- A thumb lever that swings a ratchet's pawl 34° to either side. Depths are from the head's front face.
- It lies in a recess 0.95 deep: 3.8 radius round the pivot, opening toward the handle by 24° on each side.
- The stem passes a 5.2 hole in the recess floor, set 0.1 toward the handle, and must carry none of the pawl's load.
- The pawl has a D-shaped pocket, 5.0 across with its flat 1.9 from the axis, on the side away from the handle. The pocket starts 2.6 deep, and its floor is 5.0 deep.
- An M2 screw comes through the pawl from behind and reaches to 1.0 below the face.
- Room above the face: 4.5.
- Load: a thumb against a light detent. Oil and grease about.
- Needed: 20,000 a year.

Only thumb force acts here, so the lever is a zinc die casting, painted black, with stem, key and arm in one shot.

The stem is 4.9 mm, loose in its 5.2 mm hole, so the pawl can settle in its pocket without loading the zinc. A flat 1.85 mm from the axis keys it to the pawl with 0.05 mm to spare. A blind M2 thread 4.7 mm deep takes 4 mm of the screw and leaves the top closed.

The arm is 2.2 mm thick and runs 0.1 mm above the recess floor. Its tip is centred 9.1 mm from the pivot and has a 1.3 mm radius, which stays inside the V at full swing. A tapered slot through the arm keeps the casting's walls even. The 5.8 mm hub covers the hole and ends 2.35 mm above the face, within the room given.

The part in CadQuery (millimetres):

```python
"""Reversing lever.

The origin is on the pivot's axis, 7.25 below the head's front face; z runs up out of that face, and the arm points along -Y, toward the handle.
"""

import cadquery as cq
from math import acos, cos, radians, sin, tan

PLAY = 0.1  # running fits, off the shaft
RECESS_Z = 6.3
STEM_D = 5
DECK = 4.75
KEY_FLAT = 1.9
KEY_Z = DECK - 2.5
LEVER_HOLE = (4.7, 5.4)
LEVER_HUB_D, LEVER_TOP, LEVER_ARM, LEVER_TIP_R, LEVER_T = 5.8, RECESS_Z + 3.3, 9.1, 1.3, 2.2


def turned(profile):
    """A solid of revolution from (radius, place along the axis)."""
    return cq.Workplane("XZ").polyline(profile).close().revolve(360, (0, 0, 0), (0, 1, 0))


DRILL_POINT = tan(radians(31))


def drilled(d, depth):
    return turned([(0, 0), (d / 2, 0), (d / 2, depth), (0, depth + d / 2 * DRILL_POINT)])


def belt(z, upper, lower):
    """A plate LEVER_T thick, its outline a belt round two circles (y, radius) on the Y axis."""
    (a, r), (b, s) = upper, lower
    way = acos((r - s) / (a - b))
    across, along = sin(way), cos(way)
    return (
        cq.Workplane("XY", origin=(0, 0, z))
        .moveTo(r * across, a - r * along)
        .threePointArc((0, a + r), (-r * across, a - r * along))
        .lineTo(-s * across, b - s * along)
        .threePointArc((0, b - s), (s * across, b - s * along))
        .close()
        .extrude(LEVER_T)
    )


tapped = True

under, tip = RECESS_Z + PLAY, -LEVER_ARM
hub, stem = LEVER_HUB_D / 2, (STEM_D - PLAY) / 2
lever = (
    belt(under, (0, hub - 0.2), (tip, LEVER_TIP_R))
    .cut(belt(under, (-3.7, 0.85), (-7.3, 0.45)))
    .union(turned([(0, KEY_Z), (stem, KEY_Z), (stem, under), (hub, under), (hub - 0.1, LEVER_TOP - 0.4), (hub - 0.5, LEVER_TOP), (0, LEVER_TOP)]))
)

# the flat that drives the pawl
lever = lever.cut(
    cq.Workplane("XY", origin=(0, KEY_FLAT - PLAY / 2, 0)).box(STEM_D, 1, DECK, centered=(True, False, False))
)

if tapped:
    for d, depth in zip((2, 1.6), LEVER_HOLE):
        lever = lever.cut(drilled(d, depth).translate((0, 0, KEY_Z)))

result = lever
```
